This is the beam that carries both front motors of a tricopter, 245 mm either side of its centre, and hides the leads of their speed controllers. Each motor foot sits on the upper face with M3 screws 11 mm either side of the motor's axis, each in a sleeve 5 mm across and 23.9 long that keeps the beam from being crushed; the frame's plates, 25 mm apart, cover the middle out to ±70 and clamp it with M3 screws at ±17 and ±58. A 24 mm wide speed controller is taped to the rear face from 196 to 246 on each side, and its leads, ending in a 10.2 x 5.2 mm plug, must run inside to between the plates; a rotor lifts 8.5 N and a tumble puts 50 N on it, and one beam is needed.

Leads inside and a 24 mm controller outside both point to a rectangular tube. I saw 520 mm of 15 x 25 x 1 aluminium 6063-T6 and drill it in a jig.

Holes of 14 mm in both side walls pass the plug: at ±55 between the plates and at ±175 just inboard of the speed controller, with another at ±115. The weakest section is at ±58, where a frame screw's hole meets a wire hole. There 50 N x 187 mm on about 5,030 mm⁴ gives 23 MPa, far below yield.

Under each foot the upper wall is opened to 5.1 with a small lead-in, so that the sleeve drops in. The lower wall has only 3.4, and the sleeve rests on its inside. It ends 0.1 below the upper face, so the foot seats on the tube first.

The model, in build123d:

```python
"""Crossbar, along x about its middle and upside down: the upper face, where the motor feet sit, is at -z."""

from build123d import *

SIDES = (-1, 1)
M3_CLEAR = 3.4
TUBE_W = 15
TUBE_H = 25
TUBE_WALL = 1
TUBE_EDGE = 0.5
CROSSBAR_L = 520
WIRE_HOLE = 14  # break its edges by 0.2 for the wires; the model leaves them sharp
WIRE_HOLE_FIRST = 55
WIRE_HOLE_PITCH = 60
WIRE_HOLE_XS = [WIRE_HOLE_FIRST + k * WIRE_HOLE_PITCH for k in range(3)]
BAR_SCREWS = [(x, 0) for x in (-58, -17, 17, 58)]
CRUSH_SLEEVE_HOLE = 5.1  # in one wall, under the foot
CRUSH_SLEEVE_LEAD = 0.3
FRONT_X = 245
FOOT_HOLES = 22


def tube(plane, length):
    with BuildPart() as stock:
        with BuildSketch(plane):
            RectangleRounded(TUBE_W, TUBE_H, TUBE_EDGE)
            Rectangle(TUBE_W - 2 * TUBE_WALL, TUBE_H - 2 * TUBE_WALL, mode=Mode.SUBTRACT)
        extrude(amount=length)
    return stock.part


MOTOR_SCREWS = [(s * FRONT_X + k * FOOT_HOLES / 2, 0) for s in SIDES for k in SIDES]

with BuildPart() as bar:
    add(tube(Plane.YZ.offset(-CROSSBAR_L / 2), CROSSBAR_L))
    with Locations(*BAR_SCREWS, *MOTOR_SCREWS):
        Hole(M3_CLEAR / 2)
    with Locations(*[Location((x, y, -TUBE_H / 2), (180, 0, 0)) for x, y in MOTOR_SCREWS]):
        CounterSinkHole(CRUSH_SLEEVE_HOLE / 2, CRUSH_SLEEVE_HOLE / 2 + CRUSH_SLEEVE_LEAD, TUBE_H / 2, 90)
    with BuildSketch(Plane.XZ):
        with Locations(*[(s * x, 0) for s in SIDES for x in WIRE_HOLE_XS]):
            Circle(WIRE_HOLE / 2)
    extrude(amount=TUBE_W, both=True, mode=Mode.SUBTRACT)

result = bar.part
```
